On the right front corner of a folding quadcopter, this piece carries the arm's hinge pin; 100 are needed a year. Datum is a point on the frame's upright side face: x outward, y forward, z up, with y and z turned 10° so that z tips forward. The frame has M6 threads at (y, z) = (−37, −19), (−37, 9), (37, −9), (37, 13) mm and 6 mm dowels at (−37, −5), (37, 2). The 10 mm pin's middle lies at (35, 0, −10), leaning 16° outward, and its head and nut grip 50 mm. The arm's tongue with its bushes is 29.9 mm high. Open, it points 45° forward of outward; it folds 126° clockwise from above, and butts on a flat 21 mm from the pin at both ends. A 12 mm lock nib with 5° flanks rises from below, 18 mm from the pin. Rotor thrust is 286 N, 589 mm out.

The thrust twists this foot on the frame with about 119 N m and pries it off with 129 N m. I mill it from 7075 for that, in one piece.

The dowels take the twist, 1.6 kN each at 74 mm apart, and four M6 take the prying. The dowel holes are reamed to 6.03 mm, which leaves room for scatter in the dowels' distance. The foot is 90 mm wide. It is cut at 16° to the pin, so it is 8 mm thick at the bottom and 23 mm at the top, and the screw heads sit in counterbores with 5 mm under them.

Two cheeks of 10 mm stand 30 mm apart. The pin's seat is reamed through both before the gap is cut, so they line up. The wall between them is the flat stop for both ends of the swing. The lower cheek has two notches. The open one has a flank sloped 5°, so that the nib wedges the arm onto its stop without play; the folded one is plain, 12.4 mm wide.

The part in build123d (millimetres):

```python
"""Nose fork. The origin is the pin's middle, z runs up along the pin and x away from the frame.
The brief's datum, on the frame's side face, lies at (-36.4, 0, 0) and is turned 16 degrees about y: see fork_foot."""

import functools
import math
from build123d import *

HINGE, FOLD = 190, {-1: 120, 1: 126}
NOSE_HINGE = 195
LEAN_OUT = 16
HALF_W = 160
CHEEK_R, FORK_WALL, FORK_GAP, FORK_H, FORK_W = 25, 21, 30, 50, 90
FORK_ROWS = (-37, 37)
FORK_SEAT = 5
FORK_DOWEL_HOLE = 6.03                            # the dowels are tight in the beam; an oversize reamer leaves them room in the fork for the scatter of their distance
FORK_SCREW_Z = {-1: ((-15, 15), (-15, 15)), 1: ((-19, 9), (-9, 13))}              # of each row, at the tail and at the nose
PIN_D = 10
LEVER_T = 12
NIB_X = 18
WEDGE = 5
CLEAR = {3: 3.4, 4: 4.5, 5: 5.5, 6: 6.6, 8: 8.5}
Z = Vector(0, 0, 1)
CUT = Mode.SUBTRACT


def bent(points, radii, closed=False):
    """A wire through points, with its corners rounded."""
    points, ends, arcs = [Vector(p) for p in points], [], []
    for k, (p, r) in enumerate(zip(points, radii)):
        if not r:
            ends.append((p, p))
            continue
        u, v = (points[k - 1] - p).normalized(), (points[(k + 1) % len(points)] - p).normalized()
        half = math.acos(u.dot(v)) / 2
        ends.append((p + u * (r / math.tan(half)), p + v * (r / math.tan(half))))
        arcs.append(Edge.make_three_point_arc(ends[-1][0], p + (u + v).normalized() * (r / math.sin(half) - r), ends[-1][1]))
    lines = [Edge.make_line(a[1], b[0]) for a, b in zip(ends, ends[1:] + ends[:1] * closed) if (a[1] - b[0]).length > 1e-5]
    return Wire.combine(lines + arcs)[0]


def outline(points):
    """A face from corners (x, y) or (x, y, radius)."""
    return Face(bent([p[:2] for p in points], [p[2] if len(p) > 2 else 0 for p in points], closed=True))


def prism(shape, a, b, plane=Plane.XY, mode=Mode.ADD):
    """Extrudes corners or a sketch from a to b along the plane's normal."""
    extrude(plane.offset(a) * (outline(shape) if isinstance(shape, list) else shape), b - a, dir=plane.z_dir, mode=mode)


def rectangle(x0, x1, y0, y1, r=0):
    return [(x0, y0, r), (x1, y0, r), (x1, y1, r), (x0, y1, r)]


def block(x0, x1, y0, y1, z0, z1, r=0, plane=Plane.XY, mode=Mode.ADD):
    prism(rectangle(x0, x1, y0, y1, r), z0, z1, plane, mode)


def rods(points, along, d, length, mode=Mode.ADD):
    with Locations(*[Plane(p, z_dir=along) for p in points]):
        Cylinder(d / 2, length, align=(Align.CENTER, Align.CENTER, Align.MIN), mode=mode)


def holes(points, along, d, depth):
    rods(points, along, d, depth, CUT)


def lead_in(points, along, d, size=0.5):
    with Locations(*[Plane(p, z_dir=along) for p in points]):
        Cone(d / 2 + size, d / 2, size, align=(Align.CENTER, Align.CENTER, Align.MIN), mode=CUT)


def fork_foot(sy):
    """In a fork's frame: the middle of the face that lies on the side beam; x points out of the beam."""
    hinge, lean = (NOSE_HINGE, LEAN_OUT) if sy > 0 else (HINGE, 0)
    return Pos((HALF_W - hinge) / math.cos(math.radians(lean)), 0, 0) * Rot(0, -lean, 0)


def fork_screws(sy):
    """On a fork's foot."""
    return [Vector(0, y, z) for y, heights in zip(FORK_ROWS, FORK_SCREW_Z[sy]) for z in heights]


def fork_dowels(sy):
    return [Vector(0, y, sum(heights) / 2) for y, heights in zip(FORK_ROWS, FORK_SCREW_Z[sy])]


WEDGE_NOTCH = Rot(0, 0, 45) * Pos(0, -LEVER_T / 2, -FORK_H / 2) * Rot(-WEDGE, 0, 0)


@functools.cache
def fork(sy):
    """For an arm that folds clockwise, seen from above."""
    foot, a, r, back = fork_foot(sy), FORK_W / 2, CHEEK_R, -2 * CHEEK_R
    face = Plane(foot * Plane.YZ.location)
    with BuildPart() as p:
        prism([(back, -a), (-FORK_WALL, -a, 2), (-FORK_WALL, -r, 6.5), (r, -r, r), (r, r, r), (-FORK_WALL, r, 6.5), (-FORK_WALL, a, 2), (back, a)], -FORK_H / 2, FORK_H / 2)
        block(-FORK_W, FORK_W, -FORK_H, FORK_H, back, 0, 0, face, CUT)
        block(-FORK_WALL, r, -a, a, -FORK_GAP / 2, FORK_GAP / 2, mode=CUT)
        # Two notches for the lock lever. The sloping flank of the first wedges the open arm against its stop; the second holds it folded
        floor, half = NIB_X - 2.5, LEVER_T / 2
        block(floor, 32, 1.5 - half, half + 0.3, -FORK_H / 2, -FORK_GAP / 2, 2.5, Plane.XY.rotated((0, 0, 45)), CUT)
        block(floor, 32, 0, half, -1, (FORK_H - FORK_GAP) / 2 + 1, 2.5, Plane(WEDGE_NOTCH), CUT)
        block(floor, 32, -half - 0.2, half + 0.2, -FORK_H / 2, -FORK_GAP / 2, 2.5, Plane.XY.rotated((0, 0, 45 - FOLD[sy])), CUT)
        holes([(0, 0, -FORK_H / 2)], Z, PIN_D, FORK_H)
        lead_in([(0, 0, FORK_H / 2)], -Z, PIN_D)
        screws, dowels = ([(foot * Pos(q)).position for q in pattern(sy)] for pattern in (fork_screws, fork_dowels))
        holes(screws, face.z_dir, CLEAR[6], FORK_SEAT)
        holes([q + face.z_dir * FORK_SEAT for q in screws], face.z_dir, 11, FORK_WALL)
        holes(dowels, face.z_dir, FORK_DOWEL_HOLE, FORK_WALL)
        lead_in(dowels, face.z_dir, FORK_DOWEL_HOLE)
    return p.part


result = fork(1)
```
